The robot's skirt is made of a front and a back half, which butt in an upright plane through its axis. Design the hidden piece that joins them along the right-hand seam. The back half comes off for service; the front half may keep the piece.

- Both halves are ABS, 3.3 mm thick. The outside is an oval about 250 mm wide at a height of 450 mm, 330 mm at 715 mm and 320 mm at 760 mm.
- The back half has 3.4 mm holes about 22 mm behind the seam, at heights of 470, 610 and 750 mm, for M3 screws.
- Behind each screw goes a bonded steel nut on a 12 mm plate.
- 15 mm are free inside the wall.

Load: people lean on the skirt, and the two faces must stay flush. Quantity: 100 a year.

Flush faces are the point here, so the strip has to follow the skirt's inside where it swells toward the hips. A bent metal strip would touch only in places. Printed in resin, lying on its edge, it takes the curve exactly; being hidden, it stays bare.

It runs from 450 to 770 mm high, 20 mm past the outer screws, and is 3 mm thick. About 15 mm of its width lie in front of the seam. Over 320 mm of length that gives some 4,800 mm² for adhesive on the front half, with a 0.15 mm glue gap.

Behind the seam it reaches about 30 mm. The back half lies on this flange and is drawn against it by three screws through 3.4 mm holes. With the holes at 22 mm, a 12 mm nut plate still has about 2 mm of strip beyond it. Steel nuts carry the threads, because the skirt is opened at every service.

CAD program (CadQuery, mm):

```python
"""Seam strip right."""

import math
import cadquery as cq

SHELL = 3.3
FORM_LEAN = math.tan(math.radians(3))  # draft at the side seams
BOND = 0.15  # room for adhesive under trim
BAND_Z = 845
SEAM_STRIP_Z, SEAM_STRIP_ANGLES, SEAM_STRIP_T, SKIRT_SCREWS = (450, 770), (-7, 14), 3, [(z, 10) for z in (470, 610, 750)]
SKIRT_ROWS = [(380, 123, -122, 122, 2.1), (410, 123, -122, 122, 2.1), (470, 125, -120, 121, 2.1), (540, 132, -118, 121, 2.2), (600, 143, -118, 123, 2.3),
              (660, 158, -120, 127, 2.4), (715, 165, -120, 128, 2.4), (760, 161, -115, 123, 2.4), (800, 149, -104, 110, 2.5), (845, 126, -84, 84, 2.7), (880, 110, -70, 70, 2.7)]
BELLY_Z, BELLY_HALF, BELLY_CURVE, BELLY_RISE, BELLY_EDGE = 683, 125, 87, 3, 26
CLEAR = {2: 2.4, 2.5: 2.9, 3: 3.4, 4: 4.5, 5: 5.5, 6: 6.6, 10: 11}
FRONT = cq.Vector(0, -1, 0)


def between(rows, z):
    """The row at height z, on curves that pass through the given rows and never overshoot them."""
    k = min(max(sum(r[0] <= z for r in rows) - 1, 0), len(rows) - 2)

    def slope(j, i):
        p, q = ((rows[m + 1][i] - rows[m][i]) / (rows[m + 1][0] - rows[m][0]) for m in (max(j - 1, 0), min(j, len(rows) - 2)))
        return 2 * p * q / (p + q) if p * q > 0 else 0

    h = rows[k + 1][0] - rows[k][0]
    t = (z - rows[k][0]) / h
    return [(1 + 2 * t) * (1 - t) ** 2 * rows[k][i] + t * (1 - t) ** 2 * h * slope(k, i) + t * t * (3 - 2 * t) * rows[k + 1][i] + t * t * (t - 1) * h * slope(k + 1, i)
            for i in range(1, len(rows[0]))]


def oval(rows, side):
    """The surface through oval rows. side -1 is a front half and 1 a back half, with draft, running on straight past the seam at y = 0."""
    def form(z, t):
        half, front, back, n = between(rows, z)
        c, s = math.cos(t), math.sin(t)
        full = (abs(c) ** n + max(s * side, 0) ** n) ** (1 / n)
        depth = back if side > 0 else -front
        y = depth * s / full
        return cq.Vector((half - FORM_LEAN * side * y) * c / full, y, z)
    return form


def eased(f):
    f = min(max(f, 0), 1)
    return f * f * (3 - 2 * f)


def skirt_form(side):
    """A skirt half; the front has a raised belly with a U-shaped lower edge."""
    def form(z, t):
        p = oval(SKIRT_ROWS, side)(z, t)
        edge = BELLY_Z + BELLY_CURVE * (p.x / BELLY_HALF) ** 2
        rise = eased((z - edge) / BELLY_EDGE + 0.5) * eased((BAND_Z - z) / BELLY_CURVE) * eased(-p.y / BELLY_CURVE)
        return p + FRONT * (BELLY_RISE * rise)
    return form if side < 0 else oval(SKIRT_ROWS, side)


def closed_skirt_form(z, t):
    return skirt_form(1 if math.sin(t) > 0 else -1)(z, t)


def normal(form, z, t):
    return (form(z, t + 0.002) - form(z, t - 0.002)).cross(form(z + 0.1, t) - form(z - 0.1, t)).normalized()


def under(form, z, t, wall):
    """The point at height z that lies one wall inside the surface (outside, if the wall is negative)."""
    source = z
    for _ in range(4):
        source = z + wall * normal(form, source, t).z
    p = form(source, t) - normal(form, source, t) * wall
    return cq.Vector(p.x, p.y, z)


def steps(start, end, count):
    return [start + (end - start) * k / count for k in range(count + 1)]


def arc(form, z, start, end, wall, count):
    return cq.Edge.makeSpline([under(form, z, t, wall) for t in steps(start, end, count)], parameters=[float(k) for k in range(count + 1)])


def patch(form, heights, angles, inner, outer, count=12):
    """A piece of trim that follows the surface between two angles, from inner to outer above it."""
    wires = []
    for z in heights:
        a, b = (arc(form, z, *map(math.radians, angles), -out, count) for out in (outer, inner))
        wires.append(cq.Wire.assembleEdges([
            a,
            cq.Edge.makeLine(a.endPoint(), b.endPoint()),
            b,
            cq.Edge.makeLine(b.startPoint(), a.startPoint()),
        ]))
    return cq.Workplane(obj=cq.Solid.makeLoft(wires))


def on_skin(form, z, angle):
    """A plane square to the surface, facing out from it."""
    t = math.radians(angle)
    return cq.Plane(origin=form(z, t), normal=normal(form, z, t))


STRIP_BACK = SHELL + BOND + SEAM_STRIP_T


def make_seam_strip_left():
    """Bonded into the skirt's front half; the back half is screwed to it."""
    strip = patch(closed_skirt_form, steps(*SEAM_STRIP_Z, 24), SEAM_STRIP_ANGLES, -STRIP_BACK, -SHELL - BOND, 9)
    for z, a in SKIRT_SCREWS:
        strip = strip.cut(cq.Workplane(on_skin(closed_skirt_form, z, a)).circle(CLEAR[3] / 2).extrude(-10))
    return strip


result = make_seam_strip_left().mirror("YZ")
```
